A removable post carries a propulsion unit above a boat's side rail. This part is the base on which the post stands, and it joins post, brace and locating pins.

- Datum: the post's axis, at the rail's top face, with x aft.
- Above: a 30 mm square post at x 0, and a 25 mm square brace rising aft at 32 degrees, its centreline at x -106. Both are stainless.
- Below: the rail's flat top, 30 mm wide. A stainless 19.94 mm pin at x 0 and another with a 10 mm spigot at x -32 are fixed in this part.
- A latch's wire passes outboard, so it may overhang the rail by 5 mm at most.
- Loads: 74 N m of bending in any direction at the post, and 54 N m of twist about its axis, held between the two pins.
- Salt spray.
- 20 a year.

Four stainless pieces meet here, so the base is 316 plate and everything is welded to it. A laser cuts outline and pin holes together, which fixes the pins' spacing without a drilling jig.

The plate is 30 mm wide, flush with the rail. Lengthways it runs from x -145 to 20. A 25 mm tube at 32 degrees leaves a footprint 47 mm long, ending at x -130, so about 15 mm remains in front for the weld, and 5 mm behind the post.

Thickness is 4 mm. The twist puts 54,000 / 32 = 1.7 kN on the spigot, and over 10 x 4 mm that is 42 MPa. The pin holes are 20.14 and 10.2 mm, 0.1 mm clear all round, so that the pins drop in and can be plug-welded from above. Sideways bending is worse: 74,000 / 28.5 = 2.6 kN in the post's wall, 4.3 mm outside the pin, bends the plate to about 140 MPa.

CAD program (CadQuery, mm):

```python
"""Post foot. Origin under the post."""

import cadquery as cq

RAIL = 30
POST_X = 400
FOOT_FORE = 255
FOOT_AFT = 420
FOOT_T = 4
PIN_X = 368
PIN_SPIGOT = 10
POST_SOCKET_BORE = 20
POST_PIN_D = POST_SOCKET_BORE - 0.06

result = (
    cq.Workplane("XY")
    .center((FOOT_FORE + FOOT_AFT) / 2 - POST_X, 0)
    .rect(FOOT_AFT - FOOT_FORE, RAIL)
    .extrude(FOOT_T)
    .edges("|Z")
    .fillet(3)
    .cut(cq.Workplane("XY").circle(POST_PIN_D / 2 + 0.1).extrude(FOOT_T))
    .cut(
        cq.Workplane("XY")
        .center(PIN_X - POST_X, 0)
        .circle(PIN_SPIGOT / 2 + 0.1)
        .extrude(FOOT_T)
    )
)
```
